The arm tubes of a spraying drone open into its dry body at one end and into a hinge, wet with spray, at the other. Please design the piece that closes the tube just inside its body end, round the leads that run through it.

The tube's bore is 52.6 mm. Measured from the tube's axis, three leads pass at a radius of 20.5 mm, 17° apart: two power leads of 4 mm, then a signal lead of 3 mm. In half of the arms this order runs the other way round. About 35 mm of tube length is free before the leads begin to coil.

There is no pressure to hold, only damp air, splashes, vibration and light tugs from the leads. We use 900 a year.

The bung must seal against splashes, not carry load, so closed-cell foam is enough, and it yields to the leads without chafing them. A flat disc can be cut from sheet on a steel-rule die, holes included.

The disc is 52.5 mm across, a sliding fit in the bore, and is glued in. At 5 mm thick it uses a seventh of the free length. The holes are 3, 3 and 2 mm, so that the foam is stretched by 1 mm round each lead. With holes of 4, 4 and 3 mm, the same as the leads, the foam would not press on them, and splashes could creep through along the leads. At a radius of 20.5 mm and 17° apart, about 3 mm of foam remains between neighbouring holes, and 4.2 mm outside the larger ones.

Both faces are alike, so the disc is simply turned over for the arms whose leads run the other way round. One die serves all 900.

The part in FreeCAD (millimetres):

```python
"""Root bung. Closed-cell foam, glued into the root tube round the leads: it shuts the body off from the open hinge."""

import math
import FreeCAD as App
import Part
from FreeCAD import Vector

TUBE_WALL = 0.7
ROOT_D = 53.975
LEAD_D, SIGNAL_D = 4, 3
ROOT_LEADS_R = 20.5
ROOT_LEADS_STEP = 17
BUNG_T = 5
LEAD_SQUEEZE = 1  # each hole is this much smaller than its lead, so that the foam seals round it


def polar(radius, angle):
    return radius * math.cos(math.radians(angle)), radius * math.sin(math.radians(angle))


bung = Part.makeCylinder(ROOT_D / 2 - TUBE_WALL - 0.05, BUNG_T)
for turn, d in ((-ROOT_LEADS_STEP, LEAD_D), (0, LEAD_D), (ROOT_LEADS_STEP, SIGNAL_D)):
    x, y = polar(ROOT_LEADS_R, turn)
    bung = bung.cut(Part.makeCylinder((d - LEAD_SQUEEZE) / 2, BUNG_T, Vector(x, y, 0)))

result = bung
Part.show(result)
```
